The base of a palletizing robot stands on eight feet and spreads the arm's loads to the floor. This part is its top. Datum: its centre.

- Feet: M24 studs at x and y of 0 or +-875 mm, none in the middle; they are turned from above and locked by nuts 21.5 mm high. Threads end 123 mm above the floor.
- Each foot's pad has two 14 mm anchor holes, 59 mm from the stud, 45 degrees to either side of the line to the centre. Drill and socket must reach them from above.
- Pedestal: eight M16 screws at (+-300, +-440) and (+-440, +-300).
- Below: a welded frame of 40 mm tube, centred 930 mm out, with two more tubes at x +-370 mm; its top is 80 mm above the floor.
- Overturning moment up to 22 kN m.
- Base within 2200 mm square; this part under 700 kg.
- Indoors, flour dust; 60 a year.

The load comes in at eight screws and leaves at eight studs, so a flat plate with threads in it does the job. I take S235, 20 mm thick: it welds to the frame, and with its nuts it ends at 121.5 mm, just under the studs' 123. At 1920 mm square it covers the frame's outer edge at 950 mm and weighs about 575 kg.

With the arm pointing straight away from it, the worst pedestal screw pulls 22e6 x 533 / 1.134e6 = 10.3 kN, which 20 mm of M16 thread carries easily. Tapping the plate also means that nobody has to hold a nut underneath.

Sixteen 40 mm holes let drill and socket through to the anchors, with 27 mm of plate left between each hole and its stud. The outline, with 30 mm corners, and the large holes are laser-cut; the threads are drilled and tapped. Paint follows once the frame is welded on.

The part in build123d (millimetres):

```python
"""Deck. It is tapped for the feet, whose studs are turned from above and locked by a nut."""

import math
from build123d import *

DECK = 1920
DECK_T = 20
FOOT_AT = 875
ANCHOR_R, ANCHOR_WAY = 59, 40  # drill and socket reach each floor anchor through the deck
PLATE_SCREWS = (300, 440)
DOWN = (Align.CENTER, Align.CENTER, Align.MAX)


def polar(r, angle):
    return r * math.cos(math.radians(angle)), r * math.sin(math.radians(angle))


def bore(d, depth):
    Cylinder(d / 2, depth, align=DOWN, mode=Mode.SUBTRACT)


FEET = [Pos(i * FOOT_AT, j * FOOT_AT) * Rot(0, 0, math.degrees(math.atan2(-j, -i))) for i in (-1, 0, 1) for j in (-1, 0, 1) if i or j]
ANCHORS = [Pos(*polar(ANCHOR_R, angle)) for angle in (-45, 45)]
PLATE_HOLES = [(i * a, j * b) for a, b in (PLATE_SCREWS, PLATE_SCREWS[::-1]) for i in (-1, 1) for j in (-1, 1)]

with BuildPart() as deck:
    with BuildSketch():
        RectangleRounded(DECK, DECK, 30)
        with Locations(FEET), Locations(ANCHORS):
            Circle(ANCHOR_WAY / 2, mode=Mode.SUBTRACT)
    extrude(amount=DECK_T)
    with Locations(Pos(0, 0, DECK_T)):
        with Locations(FEET):
            bore(24, DECK_T)
        with Locations(PLATE_HOLES):
            bore(16, DECK_T)

result = deck.part
```
